Dust bin of a robot vacuum, lifted out from above. Origin: robot's centre on the floor, y forward.
- Upper well: x ±68.6, y -30.2 to 24.6, with a part x -68.6 to 20.6 back to y -72.6; floor at 51.5, lid at 81.
- Lower well: x -67.9 to 19.9, y -72.2 to -32.9, floor at 21.5.
- Dirty air enters from below, 56 x 18 mm at (0, 10), through a foam gasket.
- Filter: 66 x 12 x 48 mm, centred on x -18, foot at 30, rear face at y -68.2. A 3 mm foam gasket on that face seals it to the bin. Clean air leaves behind it, into the fan's duct, which bears on the bin with a foam gasket of 69 x 49 mm.
- A station empties it through 30 x 14 mm at (-2, -47). A rubber flap below hangs on two 3 mm holes at (8, -58.5) and (-12, -58.5), and is glued on. Round it the lower well's floor is open, 44 x 29 mm at (-2, -50).
- Lid hooks at (68, -3) and (-68, -24) catch at 73. Centred on each, the upper well has a recess of 6.6 x 14.4 mm from 64 up.
- 0.15 kg, 250 ml; suction to 30 kPa. The owner should see how full it is.
- 200,000 a year.

The owner looks in, so the bin is clear polycarbonate, and it fills both wells with a few tenths of play. With 2 mm walls it holds about 280 ml beside filter and lid.

With the inlet blocked, 30 kPa bends the upper floor across its longest span, 55 mm: 0.03 x 55² / 8 x 6 / 1.9² = 19 MPa, which polycarbonate bears.

Round the inlet a chimney rises to 65 mm, so that dust doesn't fall back when the fan stops. But only about 150 ml fit below its rim; of the 250 ml, the other 100 could still fall down the inlet. So a flap of silicone rubber, a piece of its own, 58 x 21.5 x 1 mm, lies over the mouth, from the front wall to the rear rim. The rim is only 1.6 mm wide, too narrow to hold it. Under its front edge the flap therefore has a tongue, 39 mm long, 8 deep and 1.9 thick, in the 2 mm gap between chimney and front wall. Two ribs in the gap centre the tongue, and alkoxy silicone, which doesn't craze polycarbonate, glues it in. The air lifts the flap, whether fan or station draws it: with a modulus of 3 MPa, 0.2 kPa on the 18 mm from the tongue to the mouth's rear edge bends it up by 2 x 0.0002 x 18³ / (3 x 1³) = 0.8 rad, about 45°. That is under 1% of the fan's 30 kPa. The lid, 16 mm above the rim, keeps the flap from standing upright, so it falls shut when the air stops. Guides hold the filter against the rear wall, where three windows of 17.5 x 38 mm let the air out. The bars between them keep that wall stiff. The station's port lies in the deepest floor, with two studs under it for the flap. Ledges on the sides take the lid's hooks.

The lower edge is chamfered to lead the bin in, and small ribs at the front press it back against the duct. All of it but the two short studs is drafted for a vertical pull; only the windows need a slide.

The model, in CadQuery:

```python
"""Bin."""

import math
import cadquery as cq

DRAFT = 0.6
WALL = 2.5
THIN = 2
LEAD_IN = 0.3
ORIGIN = (0, 0)
FLOOR = 19
FLOOR_TOP = FLOOR + WALL
THROAT_Y, THROAT_HALF = 10, 25
BAY_Y = (-32.7, 64)
WELL_FLOOR = 51.5
BIN_HALF, BIN_Y, SUMP_X, SUMP_Y, BIN_TOP = 68, (-29.6, 24), 20, -72, 81
DUST_PORT, FLAP_STUDS = (-2, -47), [(8, -58.5), (-12, -58.5)]
BIN_LATCHES = [(BIN_HALF, -3), (-BIN_HALF, -24)]
BIN_LEDGE = 73
FILTER_X, FILTER_Z, FILTER_SIZE = -18, 30, (66, 12, 48)


def rects(width, height, r, *spots):
    sketch = cq.Sketch().push(spots or [ORIGIN]).rect(width, height).reset()
    return sketch.vertices().fillet(r).reset() if r else sketch


def rect(x0, x1, y0, y1, r=0):
    return rects(abs(x1 - x0), abs(y1 - y0), r, ((x0 + x1) / 2, (y0 + y1) / 2))


def polygon(*corners):
    """Corners (x, y, radius), anticlockwise."""
    points = [(x, y) for x, y, _ in corners]
    sketch = cq.Sketch().polygon(points + points[:1])
    for x, y, r in corners:
        sketch = sketch.reset().vertices(cq.selectors.NearestToPointSelector((x, y, 0))).fillet(r)
    return sketch.reset()


def drafted(outline, z0, z1, lean=DRAFT, plane="XY"):
    """Solids that have the outline at z0 and lean in towards z1."""
    return cq.Workplane(plane).workplane(offset=z0).placeSketch(outline).extrude(z1 - z0, taper=lean)


def bin_outline(out=0.0):
    (rear, front), half, r = BIN_Y, BIN_HALF + out, max(5 + out, 0.5)
    return polygon(
        (-half, SUMP_Y - out, r),
        (SUMP_X + out, SUMP_Y - out, r),
        (SUMP_X + out, rear - out, 5 - out),
        (half, rear - out, r),
        (half, front + out, r),
        (-half, front + out, r),
    )


def sump_outline(out=0.0):
    return rect(-BIN_HALF + 0.5 - out, SUMP_X - 0.5 + out, SUMP_Y + 0.15 - out, BAY_Y[0] - 0.6 + out, 5 + out)


FILTER_Y = SUMP_Y + 3.85  # the top of its rear face; its frame tapers as its seat does


def bin_blank():
    width, depth, _ = FILTER_SIZE
    lead = sump_outline((FLOOR_TOP + 1.5 - WELL_FLOOR) * math.tan(math.radians(DRAFT)))
    body = (
        drafted(bin_outline(0.2), BIN_TOP, WELL_FLOOR + 0.1)
        .union(drafted(sump_outline(0), WELL_FLOOR + 0.1, FLOOR_TOP + 1.6))
        .union(drafted(lead, FLOOR_TOP + 1.6, FLOOR_TOP, 45))  # leads it past the duct's gasket
        # ribs that hold it against that gasket
        .union(drafted(rects(3, 1.56, 0.5, (-55, BAY_Y[0] - 1), (8, BAY_Y[0] - 1)), WELL_FLOOR + 0.1, FLOOR_TOP + 3))
        .union(drafted(rects(2.2, 9, 0, *BIN_LATCHES), BIN_TOP, BIN_LEDGE))  # the lid's hooks catch under these
        .cut(drafted(bin_outline(0.2 - THIN), BIN_TOP, WELL_FLOOR + THIN))
        .cut(drafted(sump_outline(-THIN), WELL_FLOOR + THIN, FLOOR_TOP + THIN))
        # keeps dust below its rim from falling back
        .union(drafted(rects(2 * THROAT_HALF + 8, 20, 8, (0, THROAT_Y)), WELL_FLOOR + THIN, 65))
        .cut(drafted(rects(2 * THROAT_HALF + 4.8, 16.8, 6.4, (0, THROAT_Y)), WELL_FLOOR + 0.1, 65))
        # ribs that centre the tongue of the chimney's rubber flap
        .union(drafted(rects(1.2, 4, 0, *((x, THROAT_Y + 11) for x in (20.5, -20.5))), WELL_FLOOR + 1.8, 64))
        .cut(drafted(rects(30, 14, 4, DUST_PORT), FLOOR_TOP + THIN, FLOOR_TOP))
    )
    studs = (
        cq.Workplane(origin=(0, 0, FLOOR_TOP))
        .pushPoints(FLAP_STUDS)
        .circle(3.1 / 2)
        .extrude(FLOOR + 0.2 - FLOOR_TOP)
        .faces("<Z")
        .edges()
        .chamfer(LEAD_IN)
    )
    body = body.union(studs)

    # guides and seats of the filter
    left, right = FILTER_X - width / 2 + 0.3, FILTER_X + width / 2 - 0.3
    face, foot = FILTER_Y + depth - 0.5, FLOOR_TOP + 1.8
    left_guide = drafted(rect(left - THIN, left, SUMP_Y + 1.2, face + THIN), foot, 66).union(
        drafted(rect(left - THIN, left + 3.5, face, face + THIN), foot, 66)
    )
    seats = rects(1.6, depth, 0, *((FILTER_X + x, SUMP_Y + 1.6 + depth / 2) for x in (22, -22)))
    return (
        body.union(left_guide)
        .union(drafted(rect(right - 3.5, SUMP_X - 1.3, face, face + THIN), foot, 66))
        .union(drafted(rect(right, SUMP_X - 1.3, face - 8, face - 6), foot, 66))
        .union(drafted(seats, foot, FILTER_Z))
    )


def bin_pins():
    windows = rects(17.5, 38, 2, *((FILTER_X + k * 20, FILTER_Z + FILTER_SIZE[2] / 2) for k in (-1, 0, 1)))
    return drafted(windows, -SUMP_Y + 2, -SUMP_Y - 2.9, 1, "XZ")


result = bin_blank().cut(bin_pins())
```
